- Job: the frame of a small racing quadcopter; everything bolts to it.
- Datum: centre of the top face, nose toward -y.
- Motors on top at (±63.6, ±63.6), 27.5 mm across. Each has M3 threads 19 mm apart along the arm and 16 mm apart across it, and air openings 8.5 mm out, midway between the threads. A 6 mm clip turns at its axis, and the shaft reaches 1.8 mm below the top face.
- Circuit boards: M3 screws on a 30.5 mm square.
- Canopy posts: M3 at (±22, 22). Canopy nose: M3 at (±6.5, -25.5).
- A 120 g battery lies flat under the plate, held by a 15 mm strap. Its seat is a rubber pad 1.5 mm thick, glued to the middle of the underside, 20 mm wide in x and 44 mm long in y. No screw head may touch the battery.
- Loads: 4.7 N thrust at each motor; in a crash 100 N up or down on the axis of one, without a lasting bend.
- Keep it light. The shop can't work composites.
- 600 a year.

With composites out, strength for mass decides: 7075-T6 sheet, 3 mm thick, milled in one piece.

Each arm narrows to 14 mm and widens to a 27 mm pad. A tapered pocket 1.8 mm deep lightens it from below. The weakest section is 35 mm from the motor's axis, with a modulus of about 8.4 mm³, so at 480 MPa it yields at 115 N. In 6061-T6 (275 MPa) it would yield at 66 N.

The eight holes over the battery are countersunk from below. At the nose these countersinks would break out of the 29.4 mm radius centre, so a tab carries the edge out and leaves about 1.2 mm. Two 17 x 3 mm slots take the strap.

Each pad has a 7 mm hole round the turning clip and four 5 mm vents under the motor's openings. Four spare M3 holes lie beside the boards.

CAD program (CadQuery, mm):

```python
"""Plate. Here z = 0 is the underside; the brief's datum, the top face, lies at z = 3."""

import math
import cadquery as cq

M3_CLEAR = 3.2
SUNK_D = 6.72  # ISO 10642 M3; all heads over the flight pack lie flush
ARM = 90  # centre to a motor's axis
PLATE_T = 3
CENTRE_R, BLEND_R, NECK_HALF, PAD_R = 29.4, 22, 7, 13.5
TAB_R, TAB_TIP, TAB_BLEND = 14, 32.6, 6  # the tail's tab is like the nose's
FOOT_LONG, FOOT_SHORT = 19, 16  # standard 16 x 19 M3 motor foot
CLIP_RELIEF = 7
STACK = 30.5  # standard 30.5 mm M3 board pattern
POST = 22  # standoffs, and spare holes at the front
SPARE_X = 25
NOSE_X, NOSE_Y = 6.5, -25.5
STRAP_X, STRAP_L, STRAP_W = 12, 17, 3  # slots for the flight pack's 15 mm strap
ARM_POCKET, ARM_POCKET_H = [(55, 5.3), (68.5, 7)], 1.8  # place along the arm, radius; they lighten the metal plate from below
PAD_VENT_R, PAD_VENT_D = 8.5, 5  # air for the winding, between the motor's screws
ROTORS = [(135, -1, 50, 5, 2), (225, 1, 68, 50, -42), (45, 1, 21, 58, -55), (315, -1, -3, 28, -20)]


def polar(r, angle):
    return r * math.cos(math.radians(angle)), r * math.sin(math.radians(angle))


def on_foot(foot, point):
    return (foot * cq.Location((*point, 0))).toTuple()[0][:2]


FOOT_HOLES = [(FOOT_LONG / 2, 0), (0, FOOT_SHORT / 2), (-FOOT_LONG / 2, 0), (0, -FOOT_SHORT / 2)]
STACK_HOLES = [(x * STACK / 2, y * STACK / 2) for x in (-1, 1) for y in (-1, 1)]
MOTOR_FEET = [cq.Location((*polar(ARM, arm), 0), (0, 0, 1), arm + 180) for arm, *_ in ROTORS]  # x points in along the arm
SUNK_HOLES = [*STACK_HOLES, *[(side * x, y) for x, y in ((POST, POST), (NOSE_X, NOSE_Y)) for side in (-1, 1)]]
PLATE_HOLES = [
    *[on_foot(foot, hole) for foot in MOTOR_FEET for hole in FOOT_HOLES],
    *SUNK_HOLES,
    *[(side * x, y) for x, y in ((POST, -POST), (SPARE_X, 0)) for side in (-1, 1)],
]
PAD_VENTS = [on_foot(foot, polar(PAD_VENT_R, 45 + 90 * k)) for foot in MOTOR_FEET for k in range(4)]


def plate_outline():
    """Each flank of an arm is a blend off the round centre, a long flare and the pad."""
    neck = math.sqrt((CENTRE_R + BLEND_R) ** 2 - (NECK_HALF + BLEND_R) ** 2)
    flare_r = ((ARM - neck) ** 2 / (PAD_R - NECK_HALF) - PAD_R - NECK_HALF) / 2
    pad = cq.Vector(ARM, 0) + cq.Vector(neck - ARM, NECK_HALF + flare_r).normalized() * PAD_R

    # radius and angle off the arm's axis
    root_a = math.degrees(math.atan2(NECK_HALF + BLEND_R, neck))
    neck_r, neck_a = math.hypot(neck, NECK_HALF), math.degrees(math.atan2(NECK_HALF, neck))
    pad_r, pad_a = math.hypot(pad.x, pad.y), math.degrees(math.atan2(pad.y, pad.x))

    outline = cq.Workplane("XY").moveTo(*polar(CENTRE_R, 45 - root_a))
    for arm in (45, 135, 225, 315):
        outline = (
            outline.radiusArc(polar(neck_r, arm - neck_a), BLEND_R)
            .radiusArc(polar(pad_r, arm - pad_a), flare_r)
            .threePointArc(polar(ARM + PAD_R, arm), polar(pad_r, arm + pad_a))
            .radiusArc(polar(neck_r, arm + neck_a), flare_r)
            .radiusArc(polar(CENTRE_R, arm + root_a), BLEND_R)
            .threePointArc(polar(CENTRE_R, arm + 45), polar(CENTRE_R, arm + 90 - root_a))
        )
    return outline.close()


def arm_pocket():
    """A tapered slot in the arm that lies along +x."""
    (near, small), (far, large) = ARM_POCKET
    flank = 90 + math.degrees(math.asin((large - small) / (far - near)))
    a, b = (cq.Vector(x, 0) + cq.Vector(*polar(r, flank)) for x, r in ARM_POCKET)
    return (
        cq.Workplane("XY")
        .moveTo(a.x, a.y)
        .threePointArc((near - small, 0), (a.x, -a.y))
        .lineTo(b.x, -b.y)
        .threePointArc((far + large, 0), (b.x, b.y))
        .close()
        .extrude(ARM_POCKET_H)
    )


tabs = (
    cq.Workplane("XY")
    .pushPoints([(0, TAB_TIP - TAB_R), (0, TAB_R - TAB_TIP)])
    .circle(TAB_R)
    .extrude(PLATE_T)
)
plate = (
    plate_outline()
    .extrude(PLATE_T)
    .union(tabs)
    .edges("|Z")
    .filter(lambda e: 1 < abs(e.Center().x) < TAB_R)
    .fillet(TAB_BLEND)
)

openings = (
    cq.Workplane("XY")
    .pushPoints(PLATE_HOLES)
    .circle(M3_CLEAR / 2)
    .pushPoints(PAD_VENTS)
    .circle(PAD_VENT_D / 2)
    .pushPoints([polar(ARM, arm) for arm, *_ in ROTORS])
    .circle(CLIP_RELIEF / 2)
    .pushPoints([(-STRAP_X, 0), (STRAP_X, 0)])
    .slot2D(STRAP_L, STRAP_W, 90)
    .extrude(PLATE_T)
)
plate = plate.cut(openings)

pocket = arm_pocket()
for arm, *_ in ROTORS:
    plate = plate.cut(pocket.rotate((0, 0, 0), (0, 0, 1), arm))

for x, y in SUNK_HOLES:
    sink = cq.Solid.makeCone(SUNK_D / 2, 0, SUNK_D / 2, pnt=cq.Vector(x, y, 0))
    plate = plate.cut(cq.Workplane(obj=sink))

result = plate
```
